One bar moves all twelve pistons of a pipette, so it must keep them level and parallel. It rides on a single 3 mm ground stem at its middle, which is the datum.

- Pistons: at 9 mm pitch, the first pair at ±4.5 mm. Each has a head 2.2 mm across and 0.6 mm thick. Under the head lies an O-ring, 2.78 mm outside, pressed to 0.8 mm. Heads must be free to shift 0.15 mm sideways.
- Below: a 0.8 mm steel strip holds heads and rings in. It has 2.2 mm holes at ±9, ±27 and ±45 mm for M2 × 4 screws.
- Room: 105 mm long and 7.2 mm wide. At home the frame's upper wall is 20.5 mm above the bar's lower face, and the bar rises 13.8 mm.

Aged seals drag with 9 N in all, spread over the pistons, in both directions. The bar's ends should bend by no more than 0.02 mm. It may weigh 12 g. Yearly need: 5,000.

I start from 6.35 mm square aluminium bar, a stock size, sawn to 104 mm. It weighs about 10.5 g; steel would weigh 31 g.

The section is stiff enough. Half the drag on each arm bends its end by 4.5 × 52³ / (8 × 69,000 × 136) = 0.008 mm.

Pockets, threads and stem bore are machined in one set-up, so they are square to each other and the pistons hang parallel. Each pocket is 1.4 mm deep, which is the 0.6 mm head plus the ring at 0.8 mm. That depth sets the ring's squeeze, and the ring holds the head on the pocket's floor without end play. At 3.5 mm across, the pocket leaves the ring free to move with its piston.

The 2.97 mm bore presses onto the 3 mm stem. Six M2 threads, 3.9 mm deep, lie midway between pockets with 1.75 mm of metal to each. They take the 3.2 mm of screw left beyond the strip, and the holes stay blind.

The model, in CadQuery:

```python
"""Piston bar. Lies on z = 0. An O-ring presses each piston's head on the floor of its pocket, and lets it give sideways"""

import cadquery as cq

CHANNELS = 12
PITCH = 9
ROW = [(i - (CHANNELS - 1) / 2) * PITCH for i in range(CHANNELS)]
RING_PRESSED = 0.8
PISTON_HEAD = 0.6
BAR_L = 104
BAR_W = 6.35
POCKET_D = 3.5
BAR_SCREWS = [k * PITCH for k in range(-5, 6, 2)]
STEM_D = 3


def turned(*rows):
    """A round piece about Z, from the corners (z, diameter) of its section."""
    return (
        cq.Workplane("XZ")
        .polyline([(d / 2, z) for z, d in rows])
        .close()
        .revolve(360, (0, 0), (0, 1))
    )


POCKET_L, BAR_BORE, BAR_TAP, BAR_DRILL = PISTON_HEAD + RING_PRESSED, STEM_D - 0.03, 3.9, 4.8

bar = (
    cq.Workplane("XY")
    .box(BAR_W, BAR_L, BAR_W, centered=(True, True, False))
    .cut(cq.Workplane("XY").circle(BAR_BORE / 2).extrude(BAR_W))
)

pockets = (
    cq.Workplane("XY")
    .pushPoints([(0, y) for y in ROW])
    .circle(POCKET_D / 2)
    .extrude(POCKET_L)
)
bar = bar.cut(pockets)

screw = turned((0, 0), (0, 2), (BAR_TAP, 2), (BAR_TAP, 1.6), (BAR_DRILL, 1.6), (BAR_DRILL + 0.48, 0))  # M2
for y in BAR_SCREWS:
    bar = bar.cut(screw.translate((0, y, 0)))

result = bar
```
